- Job: close the far end of a U-shaped rail, support the free end of its ball screw and carry an end stop.
- All positions from the screw axis, x across, y away from the bed; depths from the rail's end face.
- The rail is 86 mm wide, from y −30, where it meets the bed, to −4. It has M5 threads at (±37, −18), M4 at (±12, −25) and 4 mm dowels, 6 mm proud, at (±30, −25).
- A 22 x 7 mm ball bearing sits on the screw, 4.5 to 11.5 mm deep. The screw is 16 mm thick up to 2.5 mm deep, then 11.5 mm up to the bearing. The screw is fixed at its other end, 550 mm away, and may run 30 °C warmer than the rail.
- A rubber stop ring, 25 x 18 x 12.5 mm, stands 10 mm out toward the carriage. It takes up to 3.2 kN and gives up to 5 mm.
- The carriage's grease nipple, 6.5 mm wide, stands 10.5 mm out at (15.5, 9).
- Two M3 threads in the outer edge take an optional cover.
- Yearly need: 400.

This plate locates the screw sideways but must let it grow: 550 × 0.0000115 × 30 = 0.19 mm. The bearing seat is therefore 10 mm deep for a 7 mm bearing, with 0.5 mm free behind it and room in front, and nothing clamps the outer ring.

It is milled from 14 mm of 6061-T6, with the seat bored. The stop ring presses into a 24.6 mm seat, 2.5 mm deep. A 1.5 mm web remains between the two seats. Even if it took all the stop force, shear round the 22 mm bore would be 3,200 / (π × 22 × 1.5) = 31 MPa.

The nipple is longer than the stop ring stands out, so it would strike the plate before the ring gave at all. An 8 mm through hole lets it in.

Dowel holes of 4.02 mm put the seat on the screw's axis. The screw heads are counterbored, and the foot is 0.3 mm clear of the bed.

CAD program (build123d, mm):

```python
"""End plate."""

import math
from build123d import *

PITCH = {3: 0.5, 4: 0.7, 5: 0.8, 6: 1.0}
CLEARANCE = {3: 3.4, 4: 4.5, 5: 5.5, 6: 6.6}
COUNTERBORE = {4: (7.5, 4.5), 5: (9.5, 5.5), 6: (11, 6.5)}  # diameter, depth
DRILL_POINT = 140
LEAD_IN = 0.5
RAIL_W = 86
BASE_Y = -30
END_SCREWS = {5: (37, -18), 4: (12, -25)}  # thread: X and Y in each end of the rail
DOWEL_X = 30
DOWEL_Y = -25
DOWEL_SLIP = 4.02
NIPPLE_X = 15.5
NIPPLE_Y = 9
SUPPORT_TOP, SUPPORT_R = 28, 2
SUPPORT_FOOT = BASE_Y + 0.3  # only the rail touches the bed
COVER_HOLE_X, COVER_HOLE_Z, COVER_THREAD = 39, 6.5, 6  # M3 for an optional rail cover
FAR_BEARING = (8, 22, 7)
SHAFT_WAY = 18
BUFFER_OD = 25
BUFFER_SEAT = 2.5
BUFFER_GRIP = 0.4
BUFFER_SEAT_D = BUFFER_OD - BUFFER_GRIP
END_PLATE_T, END_WEB, NIPPLE_WAY = 14, 4, 8  # thickness, depth at which the bearing seat begins, hole that clears the nipple
SIDES = (1, -1)


def turned(profile):
    """A solid of revolution about Z from (radius, z) corners."""
    with BuildPart() as solid:
        with BuildSketch(Plane.XZ):
            Polygon(*profile, align=None)
        revolve(axis=Axis.Z)
    return solid.part


def point_length(d):
    return d / 2 / math.tan(math.radians(DRILL_POINT / 2))


def drill_depth(m, thread):
    return thread + 2 * PITCH[m]


def tapped(m, thread):
    """A blind thread down from z = 0, with the tap drill's hole beneath it."""
    core, depth = m - PITCH[m], drill_depth(m, thread)
    return turned([(0, 0), (m / 2, 0), (m / 2, -thread), (core / 2, -thread), (core / 2, -depth), (0, -depth - point_length(core))])


def both_sides(x, y):
    return [(side * x, y) for side in SIDES]


def facing_y(y, way=1):
    """A plane at this Y that looks along it; a point (x, z) of the piece is (x, -way * z) on it."""
    return Plane(origin=(0, y, 0), x_dir=(1, 0, 0), z_dir=(0, way, 0))


def support_outline(top):
    with BuildSketch() as outline:
        with Locations((0, (top + SUPPORT_FOOT) / 2)):
            RectangleRounded(RAIL_W, top - SUPPORT_FOOT, SUPPORT_R)
    return outline.sketch


def rail_fixings(outer, thickness):
    """Screw and dowel holes that match the rail's end, and two threads for a rail cover."""
    with Locations(outer):
        for m, (x, y) in END_SCREWS.items():
            with Locations(both_sides(x, y)):
                CounterBoreHole(CLEARANCE[m] / 2, COUNTERBORE[m][0] / 2, COUNTERBORE[m][1], thickness)
        with Locations(both_sides(DOWEL_X, DOWEL_Y)):
            Hole(DOWEL_SLIP / 2, thickness)
    with Locations(facing_y(SUPPORT_TOP)), Locations(both_sides(COVER_HOLE_X, -COVER_HOLE_Z)):
        add(tapped(3, COVER_THREAD), mode=Mode.SUBTRACT)


seat = FAR_BEARING[1] / 2
with BuildPart() as plate:
    extrude(support_outline(SUPPORT_TOP), amount=END_PLATE_T)
    chamfer(plate.edges().filter_by(Plane.XY), LEAD_IN)
    add(turned([(0, 0), (BUFFER_SEAT_D / 2 + LEAD_IN, 0), (BUFFER_SEAT_D / 2, LEAD_IN), (BUFFER_SEAT_D / 2, BUFFER_SEAT), (SHAFT_WAY / 2, BUFFER_SEAT),
                (SHAFT_WAY / 2, END_WEB), (seat, END_WEB), (seat, END_PLATE_T - LEAD_IN), (seat + LEAD_IN, END_PLATE_T), (0, END_PLATE_T)]), mode=Mode.SUBTRACT)
    rail_fixings(Plane.XY.offset(END_PLATE_T), END_PLATE_T)
    with Locations((NIPPLE_X, NIPPLE_Y)):  # takes the nipple when the buffer gives
        Hole(NIPPLE_WAY / 2)

result = plate.part
```
